Oil goes into the pump's crankcase through a boss in its roof. The cap closes that hole and lets the case breathe as it warms.

- Boss: flat top, 30 mm across.
- Hole, by depth below the top: recess Ø25 mm to 1.5 mm, holding an O-ring of 20 mm bore and 2 mm cord; clear Ø20.5 mm to 3.5 mm; thread M20 × 1.5 to 13 mm.
- Warm oil splashes from below; water spray falls from above.
- Removed for every oil change, by hand or spanner.
- No pressure beyond what breathing leaves.
- 8,000 a year.

Nothing loads this cap but its own tightening, so it is moulded in PA6-GF30, which stands warm oil. The M20 × 1.5 thread is turned on the moulded shank.

The shank is 10 mm long. Since the boss's thread starts 3.5 mm down and the tip is chamfered, about 5.5 mm engages. The underside presses the O-ring into its 1.5 mm recess, a 25% squeeze, and the hexagon's rim then stops on the boss.

The hexagon is 30 mm across flats, level with the boss, and 8 mm high. A pocket underneath leaves a 1.3 mm rim and keeps the plastic from becoming a thick lump.

A 24 mm dome tops the cap. A vent straight up through it would let falling spray drip into the oil, so the vent opens sideways under a roof. Measured up from the cap's underside, the hollow ends at 8 mm, as far from the splashing oil as the groove above it allows. The groove runs round the dome, moulded with two side slides, and leaves a neck of 10 mm diameter from 11 to 15 mm; its floor slopes outward by about 1 mm to shed water. A vent of about 2 mm rises from the hollow and ends blind at 13.5 mm, where a 2 mm hole drilled across the neck meets it.

The roof overhangs the neck by nearly 5 mm all round, and its underside is 2.5 mm above the lower edge of the drilled hole. Only spray that comes in flatter than about 27° can therefore reach the hole directly; a water jet aimed from the side could still enter. Turning the groove afterwards would not do: the dome would first be moulded as a solid lump 9.5 mm thick, with voids inside.

The part in CadQuery (millimetres):

```python
"""Filler cap."""

import math

import cadquery as cq

M20_FINE = (20, 1.5, 18.5)
CAP_AF, CAP_HEX, CAP_DOME_D, CAP_TOP, CAP_SHANK = 30, 8, 24, 17.5, 10
CAP_CEILING, CAP_NECK_D, CAP_GROOVE, CAP_VENT_AT = 8, 10, (11, 15), 13.5  # the groove leaves a roof over the vent's mouths


def rounded(points):
    """A sketch through (u, v) corners; a third number rounds that corner."""
    outline = cq.Sketch().polygon([p[:2] for p in [*points, points[0]]])
    for u, v, r in (p for p in points if len(p) == 3):
        outline = outline.vertices(cq.selectors.NearestToPointSelector((u, v, 0))).fillet(r).reset()
    return outline


def turned(profile):
    """A (radius, height) profile revolved about the Z axis."""
    return cq.Workplane("XZ").placeSketch(rounded(profile)).revolve(360, (0, 0, 0), (0, 1, 0))


def hexagon(across_flats):
    """A hexagon with corners on the X axis."""
    return cq.Workplane("XY").polygon(6, across_flats / math.cos(math.pi / 6))


def filler_cap_core():
    """The hollow of the cap with its vent, and the pocket under the hexagon."""
    pocket = (
        hexagon(CAP_AF - 2 * 1.3)
        .extrude(CAP_HEX - 3, taper=1.5)
        .cut(cq.Workplane("XY").circle(CAP_DOME_D / 2).extrude(CAP_HEX - 3, taper=-1.5))
    )
    mouths = cq.Workplane("XZ").center(0, CAP_VENT_AT).circle(1).extrude(CAP_DOME_D / 2, both=True)  # drilled across the neck
    return pocket.union(
        turned([(0, -CAP_SHANK), (8, -CAP_SHANK), (7.75, CAP_CEILING, 3), (1, CAP_CEILING), (0.9, CAP_VENT_AT), (0, CAP_VENT_AT)])
    ).union(mouths)


def filler_cap_outside():
    thread, dome, neck, (floor, roof) = M20_FINE[0] / 2, CAP_DOME_D / 2, CAP_NECK_D / 2, CAP_GROOVE
    return (
        hexagon(CAP_AF)
        .extrude(CAP_HEX, taper=1)
        .intersect(turned([(0, 0), (19, 0), (19, CAP_HEX - 2.4), (CAP_AF / 2 - 0.4, CAP_HEX), (0, CAP_HEX)]))
        .union(turned([(0, -CAP_SHANK), (thread - 1, -CAP_SHANK), (thread - 0.1, 1 - CAP_SHANK), (thread, 0), (thread, CAP_HEX - 1), (dome + 0.2, CAP_HEX - 1), (dome, CAP_TOP, 8), (0, CAP_TOP)]))
        .cut(turned([(neck, floor), (dome + 1, floor - 1), (dome + 1, roof), (neck, roof)]))  # its floor sheds water outward
    )


result = filler_cap_outside().cut(filler_cap_core())
```
